- Turns a pushrod's pull into rotation of a drone's aileron or elevator.
- Datum: the surface's hinge axis; y aft, z up, square to the surface's top.
- Pushrod: a clevis with a 2 mm pin and a jaw 2.3 mm wide. The pin belongs at y 0, z -23, to match the servo's arm.
- Surface: solid wood from y 1 to y 30 at the axis's height, usable up to z 0.6. Below the axis its front is bevelled aft, 41° from upright, and meets the underside at about y 10 on an aileron and y 6 on an elevator. Carried forward to the hinge, the underside would lie at about z -12 on an aileron and z -6 on an elevator; it rises aft.
- Travel ±20° on ailerons, ±25° on the elevator.
- Peak servo torque 2.5 N m, so 109 N in the rod.
- No play may develop in the pin's hole.
- 240 a year; dust and dew.

A flat plate is enough, since rod, pin and lever all work in one plane. I laser it from 2 mm 6061-T6, which leaves 0.15 mm at each side in the clevis. The eye is reamed, because a cut edge would wear the pin loose, and the horn is anodised. The eye is 2.02 mm, and must measure 2.01 to 2.03 mm after anodising. A 2.1 mm hole would give the 2 mm pin 0.1 mm of play from new, or 0.25° at the surface, and so miss the brief. This fit leaves the pin 0.01 to 0.03 mm to turn in, at most 0.075° at the surface.

The root is 16 mm long, from y 8 to y 24, and is bonded into a slot in the wood. It starts 8 mm behind the axis, so the plate has to lean forward to bring the eye directly under the hinge, where the lever is a true 23 mm.

That leaning arm is the weakest place, 5.8 mm wide. With the rod square to the lever, 109 N acts 6.6 mm from the middle of its root: 720/(2 × 5.8²/6) = 64 MPa, and about 8 MPa of direct stress. At the ends of travel it rises, but stays well below the 276 MPa yield. Round the eye the plate has a radius of 3.2 mm.

The model, in CadQuery:

```python
"""Control horn."""

import cadquery as cq

BOND = 0.2
SLOT_FLOOR = 2.2
HINGE_DEPTH = 2.8
LEVER = 23
HORN_THICK = 2
HORN_SLOT = (8, 24)
CLEVIS_PIN = 2
PIN_PLAY = 0.02  # the reamed eye measures 2.01 to 2.03 after anodising
lever = LEVER

root = HINGE_DEPTH - SLOT_FLOOR - BOND / 2
result = (
    cq.Workplane("YZ")
    .polyline(
        [
            (HORN_SLOT[1], root),
            (HORN_SLOT[0], root),
            (HORN_SLOT[0], 9 - lever),
            (-2.3, 1.9 - lever),
            (2, -2.2 - lever),
            (HORN_SLOT[1], 13 - lever),
        ]
    )
    .close()
    .extrude(HORN_THICK / 2, both=True)
    .moveTo(0, -lever)
    .circle(3.2)
    .extrude(HORN_THICK / 2, both=True)
    .moveTo(0, -lever)
    .circle((CLEVIS_PIN + PIN_PLAY) / 2)
    .extrude(HORN_THICK / 2, both=True, combine="cut")
)
```
